Three small radars under the plastic cap of a lamp tower watch for people and put the ultraviolet lamps out. Each needs a holder; that makes 900 a year.

Use the tower's axis and the top of the aluminium plate under the cap as datums. The plate's rim is at 91.8 mm radius and blocks the radar. Two M3 threads in the plate lie at 54 radius, 14 apart, square to the radius. A post stands inward of them, out to 42 radius. The cap's inner wall is at about 91 radius up to 56 above the plate, and curves inward from there.

The radar is 24 × 24 × 10 and weighs 12 g. Two M3 threads in its back lie on its middle line, 14 apart. It must look outward and 30° down, and see past the rim to at least 70° below level. Lamp wiring shares the space, and warm air blows through.

Seeing steeply down past a rim calls for height and for a place near the wall. So the bracket has a foot, a 40 mm leg and a part that leans outward by 30°, with the radar on its outer side. It is one strip of 1.5 mm DC01, 24 wide like the radar, bent twice and zinc plated. A 12 g load asks no more.

The foot is 20 long, from 46 to 66 radius, which leaves 4 to the post. Its 3.4 mm holes lie 12 behind the leg's outer face, on the plate's threads.

The radar's holes are 15 up the leaning part. The middle of its face is then 48 above the plate at 82 radius, and sees past the rim down to atan(48 / 9.6), about 79°. At only 10 above the plate it would be 46°, and a person's feet close by would be hidden.

The radar's outer corner ends about 2 from the cap's wall, so the leg can't move farther out.

The model, in FreeCAD:

```python
"""Radar bracket. The radar lies on the outside of its leaning part, and looks toward +x and down.
The origin lies on top of the plate, in line with the leg's outer face; the tower's axis is at x = -66."""

import FreeCAD as App
import Part
from FreeCAD import Vector
from math import cos, radians, sin

SKIN = 1.5
RADAR = (24, 24, 10)
RADAR_TILT = 30
RADAR_SEAT = 15
RADAR_PITCH = 14
RADAR_BRACKET, RADAR_FOOT_HOLE = (20, 40, 25), 12  # foot, leg, leaning part
CLEAR = {3: 3.4, 4: 4.5, 6: 6.6}
SIDES = (1, -1)
RADAR_FEET = [Vector(-RADAR_FOOT_HOLE, side * RADAR_PITCH / 2, 0) for side in SIDES]
RADAR_HOLES = [Vector(0, side * RADAR_PITCH / 2, 0) for side in SIDES]
RADAR_ON_BRACKET = App.Placement(
    Vector(0, 0, RADAR_BRACKET[1]), App.Rotation(Vector(0, 1, 0), 90 + RADAR_TILT)
) * App.Placement(Vector(-RADAR_SEAT, 0, 0), App.Rotation())


def fillet_at(shape, point, radius):
    """Round the edge whose middle is at the point."""
    edges = [e for e in shape.Edges if e.CenterOfMass.distanceToPoint(point) < 1e-3]
    return shape.makeFillet(radius, edges)


def folded(points, thick, width, radius=None):
    """Folded strip, centred on the XZ plane. The points are the corners of one face, and the metal lies to their left."""
    radius, corners = radius or thick, [Vector(x, 0, z) for x, z in points]
    normals = [Vector(a.z - b.z, 0, b.x - a.x).normalize() for a, b in zip(corners, corners[1:])]
    pairs = list(zip([normals[0], *normals], [*normals, normals[-1]]))
    backs = [p + (m + n) * (thick / (1 + m.dot(n))) for p, (m, n) in zip(corners, pairs)]
    section = Part.Face(Part.makePolygon([*corners, *reversed(backs), corners[0]]))
    section.translate(Vector(0, -width / 2, 0))
    strip = section.extrude(Vector(0, width, 0))
    for corner, back, (m, n) in list(zip(corners, backs, pairs))[1:-1]:
        outer, inner = (corner, back) if m.cross(n).y < 0 else (back, corner)
        strip = fillet_at(strip, inner, radius)
        strip = fillet_at(strip, outer, radius + thick)
    return strip


def holes(points, diameter, direction, placement=App.Placement()):
    axis = placement.Rotation.multVec(direction)
    return [Part.makeCylinder(diameter / 2, SKIN, placement.multVec(p), axis) for p in points]


(foot, leg, lean), tilt = RADAR_BRACKET, radians(RADAR_TILT)
bracket = folded([(-foot, 0), (0, 0), (0, leg), (lean * sin(tilt), leg + lean * cos(tilt))], SKIN, RADAR[1])
bracket = bracket.cut(holes(RADAR_FEET, CLEAR[3], Vector(0, 0, 1)))
bracket = bracket.cut(holes(RADAR_HOLES, CLEAR[3], Vector(0, 0, -1), RADAR_ON_BRACKET))

result = bracket
Part.show(result)
```
